Design the shoulder housing of a 50 kg robot arm that hangs from the side of a vertical carriage.

Datums: y outward from the carriage's face, x along the rail from the forearm's mid-plane, z up from the carriage's middle. The carriage has M20 threads at x = -300 and 120, z = ±235, and 12 mm dowel holes at x = -280, z = -190 and at x = 120, z = 190. The shoulder axis is parallel to x at y = 460, z = 0. Its reducer seats on a face at x = -30 with a 310 mm spigot 15 mm deep, and sixteen M12 screws on 340 mm. Its 84-tooth, module 2.5 gear runs behind that face. The motor (flange 174 mm square, pilot 114.3 mm, 28 teeth) drives that gear from behind. A stop for the arm, 207 mm from the axis on the carriage side, takes 37 kN.

Peak shoulder torque is 7.6 kN m; with the weights, the feet see about 9.4 kN m. Cables enter from above and pass through the reducer's hollow centre in a 60 mm pipe. Two leave for the carriage's motor through M25 x 1.5 and M16 x 1.5 glands, on a face at x = 125, y = 100, z = -122 and -156. Coolant mist, IP54. 150 a year.

Everything here hangs on one shape: feet, reducer seat, gear chamber, motor seat and cable room. At 150 a year that is a cored casting. I choose ductile iron for its stiffness and for holes that bear the stop's 37 kN. That force runs along the reducer's face, so two 12 mm dowels take it, 18.5 kN each, and three M16 screws hold the stop down.

Over 470 mm, 9.4 kN m pulls the upper feet with 20 kN. The arm stands nearer the x = 120 column, so that screw takes about 14 kN. The feet are about 45 mm deep to spread it, and two 12 mm dowel holes locate the base.

The gears put the motor 2.5 x (84 + 28) / 2 = 140 mm from the shoulder axis. I place it on the carriage side, close to the feet. The gear chamber, 220 mm across and 44 mm deep, is closed by a lip seal round the cable pipe, so grease stays off the wires.

Elsewhere the walls are 11 mm. A large slanted opening lets the motor in, and one on top takes the connectors. A third, 335 x 280 mm, faces the carriage. Bare metal faces would let coolant mist creep in there and miss IP54, so the land round it, at least 50 mm wide, gets an unbroken bead of flange sealant, inside the screws and dowels, when the base is bolted on. Whoever takes the base off cleans both faces and lays a new bead. The mould splits along the middle. The hollow between the two feet at x = -300, 32 mm deep, would lock in it, so a core forms that too.

The part in FreeCAD (millimetres):

```python
"""Base. The origin is the brief's, but y points into the carriage: outward is -y, and the shoulder axis lies at y = -460."""

import math
import FreeCAD as App
import Part
from FreeCAD import Vector

PITCH = {3: 0.5, 4: 0.7, 5: 0.8, 6: 1, 8: 1.25, 10: 1.5, 12: 1.75, 16: 2, 20: 2.5}  # ISO 261 coarse
TAP_DRILL = {3: 2.5, 4: 3.3, 5: 4.2, 6: 5, 8: 6.8, 10: 8.5, 12: 10.2, 16: 14, 20: 17.5}
CLEARANCE = {3: 3.4, 4: 4.5, 5: 5.5, 6: 6.6, 8: 9, 10: 11, 12: 13.5, 16: 17.5, 20: 22}  # ISO 273 medium
COUNTERBORE = {5: 10, 6: 11, 8: 15, 10: 18, 12: 20, 16: 26, 20: 36}
LEAD_IN = 0.5
DRAFT = 1.2


class Holes:
    """Like holes, sunk into a face against its normal."""

    def __init__(self, face, spots, d, depth, tap=0, tap_depth=0, sink_d=0, sink=0):
        self.face, self.spots, self.d, self.depth = face, spots, d, depth
        self.tap, self.tap_depth = tap, tap_depth
        self.sink_d, self.sink = sink_d, sink


class Screws:
    """Like cap screws across a joint face, whose normal points to the heads. grip: metal under a head; sink: its counterbore."""

    def __init__(self, face, spots, m, length, grip, sink=0):
        self.face, self.spots, self.m = face, spots, m
        self.length, self.grip, self.sink = length, grip, sink

    def tapped(self, through=0):
        thread = math.ceil((through or self.length - self.grip) + 2 * PITCH[self.m])
        return Holes(self.face, self.spots, TAP_DRILL[self.m], thread + math.ceil(2 * PITCH[self.m]), self.m, thread)

    def cleared(self):
        thick = self.grip + self.sink
        return Holes(moved(self.face, z=thick), self.spots, CLEARANCE[self.m], thick + 0.5, sink_d=COUNTERBORE[self.m], sink=self.sink)


def cord(pilot):
    return 2 if pilot > 120 else 1.5


def crush(pilot):
    """The chamfer at a pilot's mouth that squeezes its O-ring by 18% and is 80% full."""
    return 1.4 * cord(pilot)


def polar(r, angle):
    return r * math.cos(math.radians(angle)), r * math.sin(math.radians(angle))


def circle_of(d, count, start=0):
    return [polar(d / 2, start + 360 * k / count) for k in range(count)]


def grid(xs, ys):
    return [(x, y) for y in ys for x in xs]


def oblong(x0, y0, x1, y1, r=0):
    return [(x0, y0, r), (x1, y0, r), (x1, y1, r), (x0, y1, r)]


def mirrored(upper):
    """A counter-clockwise outline from its upper half, which runs from right to left."""
    return upper + [(x, -y, *r) for x, y, *r in upper[::-1] if y]


def toward_x(x, y=0, z=0):
    """A plane whose x runs along y, and whose normal is +x."""
    return App.Placement(Vector(x, y, z), App.Rotation(Vector(1, 1, 1), 120))


def flipped(plane):
    return plane * App.Placement(Vector(0, 0, 0), App.Rotation(Vector(1, 0, 0), 180))


def moved(plane, x=0, y=0, z=0):
    return plane * App.Placement(Vector(x, y, z), App.Rotation())


SHOULDER_OUT = 460
XY = App.Placement()
FRONT = App.Placement(Vector(0, 0, 0), App.Rotation(Vector(1, 0, 0), 90))  # the carriage's face; its normal points outward, along -y
BIG_MOTOR_FLANGE, BIG_MOTOR_PILOT, BIG_MOTOR_CIRCLE, BIG_MOTOR_M = 18, 114.3, 200, 12
MOTOR_PILOT = 4
J2_REDUCER_PILOT, J2_REDUCER_PILOT_DEPTH, J2_REDUCER_BORE = 310, 15, 64
J2_MODULE, J2_PINION_TEETH, J2_GEAR_TEETH = 2.5, 28, 84
PIPE_SEAL = (60, 80, 8)
J2_FACE = toward_x(-30, -SHOULDER_OUT)
BASE_HALF, BASE_WALL, FOOT, RING_D = 197, 11, 48, 404
BASE_PLAN = [(-296, -20), (-326, -152), (-78, -581), (-34, -581), (-34, -226), (48, -212), (140, -45), (140, -20)]
BASE_FACETS = [((-327, -158, 68), (-295, -216, 198), (-256, -45, 198)), ((-184, -405, 198), (-75, -595, 114), (-50, -480, 198))]
FOOT_PLAN = mirrored([(164, 0, 0), (158, 270, 22), (76, 270, 22), (72, 190, 14), (-252, 190, 14), (-256, 270, 22), (-330, 270, 22), (-334, 125, 30), (-302, 60, 30)])
FOOT_SCREWS = Screws(FRONT, grid((-300, 120), (-235, 235)), 20, 70, 38, 12)
FOOT_DOWELS = [(-280, -190), (120, 190)]
JACK_HOLES = Holes(moved(FRONT, z=FOOT), [(-314, -172), (-314, 172)], 10.2, 32, 12, 26)
TOE_HOLES = Holes(moved(FRONT, z=FOOT), [(-268, -235), (88, -235)], 6.8, 20, 8, 16)
COVER_FACE = App.Placement(Vector(-187, -401, 0), App.Rotation(Vector(0, 0, 1), -60) * App.Rotation(Vector(1, 0, 0), 90))
COVER_PLAN = mirrored([(222, 110, 12), (5, 194, 30), (-213, 194, 12), (-280, 68, 20)])
COVER_RIM = 26
COVER_THICK = 8
SPOT_FACE = (16, 1.5)
COVER_SCREWS = Screws(COVER_FACE, mirrored([(210, 33), (210, 100), (106, 141), (0, 181), (-101, 181), (-205, 181), (-266, 62)]), 6, 20, COVER_THICK - SPOT_FACE[1], SPOT_FACE[1])
J2_WALL, J2_CHAMBER, J2_POCKET = 58, (220, 44), (80, 44)
J2_MOTOR_FACE = moved(J2_FACE, J2_MODULE * (J2_GEAR_TEETH + J2_PINION_TEETH) / 2, 0, -J2_WALL)
BUMPER = (40, 50, 26)  # a polyurethane sleeve on each hard stop
STOP_FOOT_HIGH = 30
BUMPER_AT = (207, 18)
BUMPER_SCREWS = Screws(J2_FACE, [BUMPER_AT], 16, 80, STOP_FOOT_HIGH + BUMPER[2])
STOP_FOOT_SCREWS = Screws(J2_FACE, [(BUMPER_AT[0], BUMPER_AT[1] + v) for v in (-60, 60)], 16, 40, 13, 17)
STOP_FOOT_DOWELS = [(BUMPER_AT[0], BUMPER_AT[1] + v) for v in (-34, 34)]
RING_EAR, RING_EAR_HOLE = (oblong(-62, -24, -34, 24, 6), 246), 222  # its section and its reach, and its hole's place, both down from the shoulder axis
PANEL_FACE = moved(XY, z=202)
PANEL_PLAN = [(-276, -212, 10), (34, -212, 10), (112, -56, 10), (-246, -56, 10)]
PANEL_RIM, PANEL_THICK = 18, 6
PANEL_SCREWS = Screws(PANEL_FACE, [(-264, -203), (-115, -203), (28, -203), (96, -65), (-70, -65), (-238, -65)], 6, 16, PANEL_THICK)
OUTLET_FACE = toward_x(125, -100, -140)
J2_CASE_SCREWS = Screws(J2_FACE, circle_of(340, 18, 10)[1:-1], 12, 35, 15, 13)  # none over the motor's pinion
J2_MOTOR_SCREWS = Screws(flipped(J2_MOTOR_FACE), circle_of(BIG_MOTOR_CIRCLE, 4, 45), BIG_MOTOR_M, 30, BIG_MOTOR_FLANGE)
OUTLET_HOLES = Holes(OUTLET_FACE, [(0, 18)], 23.5, 60, 25, 14), Holes(OUTLET_FACE, [(0, -16)], 14.5, 60, 16, 14)  # a gland for each cable
BASE_POST = Screws(flipped(moved(J2_FACE, z=-J2_WALL)), [(22, -84)], 6, 10, 0)


def grease_hole(face, radius, bearing, z, depth, thread=12):
    """A tapped way into a gear chamber, radial to the face's normal."""
    turn = App.Placement(Vector(0, 0, 0), App.Rotation(Vector(0, 0, 1), bearing))
    out = App.Placement(Vector(radius + 1, 0, z), App.Rotation(Vector(0, 1, 0), 90))
    return Holes(face * turn * out, [(0, 0)], 9, depth + 1, 10, thread)


BASE_GREASE = [*(grease_hole(J2_FACE, RING_D / 2, bearing, -22, 94) for bearing in (240, 120)), grease_hole(moved(XY, J2_FACE.Base.x, -SHOULDER_OUT - 148), 49, 180, 0, 35)]


def corners(points):
    """Each corner (x, y, radius) of a closed outline as its arc: start, middle, end and radius, negative for a right turn."""
    arcs = []
    for before, (x, y, *r), after in zip(points[-1:] + points[:-1], points, points[1:] + points[:1]):
        at, r = Vector(x, y, 0), r[0] if r else 0
        back = (Vector(before[0], before[1], 0) - at).normalize()
        on = (Vector(after[0], after[1], 0) - at).normalize()
        half = back.getAngle(on) / 2
        if r:
            ends = (at + back * (r / math.tan(half)), at + (back + on).normalize() * (r / math.sin(half) - r), at + on * (r / math.tan(half)))
        else:
            ends = (at, at, at)
        arcs.append((*ends, math.copysign(r, on.cross(back).z)))
    return arcs


def inset(points, by, least=6):
    """A counter-clockwise outline, moved inward. least: the smallest radius it leaves at a round corner."""
    out = []
    for before, (x, y, *r), after in zip(points[-1:] + points[:-1], points, points[1:] + points[:1]):
        a = Vector(before[1] - y, x - before[0], 0).normalize()
        b = Vector(y - after[1], after[0] - x, 0).normalize()
        step = (a + b) * (by / (1 + a.dot(b)))
        out.append((x + step.x, y + step.y, max(r[0] - by * math.copysign(1, a.cross(b).z), least) if r and r[0] else 0))
    return out


def sketch(points):
    arcs = corners(points)
    edges = []
    for (start, middle, end, r), following in zip(arcs, arcs[1:] + arcs[:1]):
        if r:
            edges.append(Part.Arc(start, middle, end).toShape())
        if (following[0] - end).Length > 1e-6:
            edges.append(Part.makeLine(end, following[0]))
    return Part.Face(Part.Wire(edges))


def prism(plane, points, z0, z1):
    return sketch(points).extrude(Vector(0, 0, z1 - z0)).transformed(moved(plane, z=z0).toMatrix())


def drafted(plane, points, z0, z1, draft=DRAFT):
    """A prism with round corners that narrows from z0 to z1."""
    foot = moved(plane, z=z0)
    if z1 < z0:
        foot, points = flipped(foot), [(x, -y, *r) for x, y, *r in points[::-1]]
    up = Vector(0, 0, abs(z1 - z0))
    top = inset(points, up.z * math.tan(math.radians(draft)), 0)
    low = corners(points)
    high = [(start + up, end + up) for start, _, end, _ in corners(top)]
    faces = [sketch(points), sketch(top).translated(up)]
    for k, (start, middle, end, r) in enumerate(low):
        arc = Part.Arc(start, middle, end).toShape()
        angle = math.degrees(arc.LastParameter - arc.FirstParameter)
        faces.append(Part.makeLine(start, high[k][0]).revolve(arc.Curve.Center, Vector(0, 0, math.copysign(1, r)), angle))
        last = low[k - 1][2]
        faces.append(Part.Face(Part.makePolygon([last, start, high[k][0], high[k - 1][1], last])))
    return Part.makeSolid(Part.makeShell(faces)).transformed(foot.toMatrix())


def turned(profile, plane):
    """Revolves a half section of (radius, height) corners about the plane's normal."""
    section = sketch(profile).rotated(Vector(0, 0, 0), Vector(1, 0, 0), 90)
    return section.revolve(Vector(0, 0, 0), Vector(0, 0, 1), 360).transformed(plane.toMatrix())


def disc(plane, d, z0, z1):
    return Part.makeCylinder(d / 2, z1 - z0).transformed(moved(plane, z=z0).toMatrix())


def seat(plane, d, depth, sealed=False):
    """A flat-bottomed bore into a face, with its lead-in; if sealed, that holds an O-ring."""
    edge = crush(d) if sealed else LEAD_IN
    return turned([(0, -depth), (d / 2, -depth), (d / 2, -edge), (d / 2 + edge, 0), (0, 0)], plane)


def drill(part, *rows):
    for row in rows:
        r = row.d / 2
        wide, deep = (row.tap / 2, row.tap_depth) if row.tap else (row.sink_d / 2, row.sink) if row.sink else (r, 0)
        mouth = [(r, -deep), (wide, -deep)] if deep else []
        profile = [(0, -row.depth - r * math.tan(math.radians(20))), (r, -row.depth), *mouth, (wide, 0), (0, 0)]
        part = part.cut([turned(profile, moved(row.face, spot[0], spot[1])) for spot in row.spots])
    return part


def from_behind(spots):
    return [(x, -y) for x, y in spots]


def base_block(wall=0):
    """The faceted body; with a wall, the room inside it."""
    block = drafted(XY, [(x, y, 8) for x, y, _ in inset(BASE_PLAN, wall)], 0, BASE_HALF - wall)
    for a, b, c in BASE_FACETS:
        normal = (Vector(*b) - Vector(*a)).cross(Vector(*c) - Vector(*a))
        normal = normal * math.copysign(1, normal.z)
        beyond = Part.makeBox(2000, 2000, 1000, Vector(-1000, -1000, -wall))
        block = block.cut(beyond.transformed(App.Placement(Vector(*a), App.Rotation(Vector(0, 0, 1), normal)).toMatrix()))
    return block.fuse(block.mirror(Vector(0, 0, 0), Vector(0, 0, 1))).removeSplitter()


RING_PAD = mirrored([(232, 104, 12), (160, 120, 0), (100, 100, 0)])
BASE_WINDOW = oblong(-250, -140, 85, 140, 50)  # the land round it takes a bead of flange sealant, inside the screws and dowels


def base_skin():
    feet = prism(FRONT, FOOT_PLAN, 0, FOOT + 2)
    feet = feet.common(prism(toward_x(0), mirrored([(1, 280), (4 - FOOT, 280), (-FOOT - 2, 0)]), -400, 200))
    skin = base_block()
    for piece in (
        feet,
        turned([(0, -50), (140, -50), (RING_D / 2, -34, 10), (RING_D / 2, 0), (0, 0)], J2_FACE),
        prism(J2_FACE, RING_PAD, -20, 0),
        drafted(moved(XY, 0, -SHOULDER_OUT), RING_EAR[0], 12 - RING_D / 2, -RING_EAR[1], draft=3),
        prism(COVER_FACE, COVER_PLAN, -16, 0),
        drafted(PANEL_FACE, inset(PANEL_PLAN, -1), -10, 0),
        disc(OUTLET_FACE, 60, -45, 0),
        prism(OUTLET_FACE, [(-30, 0), (30, 0), (33, -OUTLET_FACE.Base.z), (-33, -OUTLET_FACE.Base.z)], -45, 0),
    ):
        skin = skin.fuse(piece).removeSplitter()
    return skin


def base_room():
    mouth = prism(COVER_FACE, inset(COVER_PLAN, COVER_RIM), -30, 10)
    mouth = mouth.cut(prism(J2_FACE, oblong(-400, -400, 400, 400), -J2_WALL, 50))
    room = base_block(BASE_WALL)
    for piece in (
        disc(J2_FACE, 250, -J2_WALL, 0),
        disc(J2_FACE, 370, -40, 0),
        prism(J2_FACE, oblong(-60, -92, 231, 92, 20), -J2_WALL, 0),
        prism(COVER_FACE, inset(COVER_PLAN, -20), -22, 0),
        prism(PANEL_FACE, inset(PANEL_PLAN, -4), -24, 0),
    ):
        room = room.cut(piece).removeSplitter()
    for piece in (
        prism(PANEL_FACE, inset(PANEL_PLAN, PANEL_RIM), -30, 10),
        prism(FRONT, BASE_WINDOW, -10, 40),
        mouth,
    ):
        room = room.fuse(piece).removeSplitter()
    return room


RING_HOLES = [Holes(J2_FACE, J2_CASE_SCREWS.spots[6:11], TAP_DRILL[12], 45), Holes(J2_FACE, circle_of(386, 18)[7:12], 6, 42),
              Holes(J2_FACE, [(0, -RING_EAR_HOLE)], TAP_DRILL[20], 42, 20, 38)]  # the last takes a lifting eye
BASE_HOLES = [*(row.tapped() for row in (J2_CASE_SCREWS, BUMPER_SCREWS, STOP_FOOT_SCREWS, COVER_SCREWS, PANEL_SCREWS, BASE_POST)), J2_MOTOR_SCREWS.tapped(through=J2_WALL - J2_CHAMBER[1]), JACK_HOLES, TOE_HOLES,
              Holes(flipped(FRONT), from_behind(FOOT_DOWELS), 12, 22), Holes(J2_FACE, STOP_FOOT_DOWELS, 12, 22), *RING_HOLES, *OUTLET_HOLES, *BASE_GREASE]

base = base_skin().cut(base_room()).removeSplitter()
for piece in (
    prism(COVER_FACE, inset(COVER_PLAN, -2), 0, 12),
    seat(J2_FACE, J2_REDUCER_PILOT, J2_REDUCER_PILOT_DEPTH + 1, sealed=True),
    disc(J2_FACE, J2_CHAMBER[0], -J2_CHAMBER[1], 0),
    seat(moved(J2_FACE, z=-J2_CHAMBER[1]), PIPE_SEAL[1], PIPE_SEAL[2] + 0.5),
    disc(J2_FACE, J2_REDUCER_BORE, -J2_WALL - 1, 0),
    seat(flipped(J2_MOTOR_FACE), BIG_MOTOR_PILOT, MOTOR_PILOT + 1, sealed=True),
    disc(J2_MOTOR_FACE, J2_POCKET[0], 0, J2_POCKET[1]),
):
    base = base.cut(piece).removeSplitter()
base = drill(base, FOOT_SCREWS.cleared(), *BASE_HOLES)

result = base.removeSplitter()
Part.show(result)
```
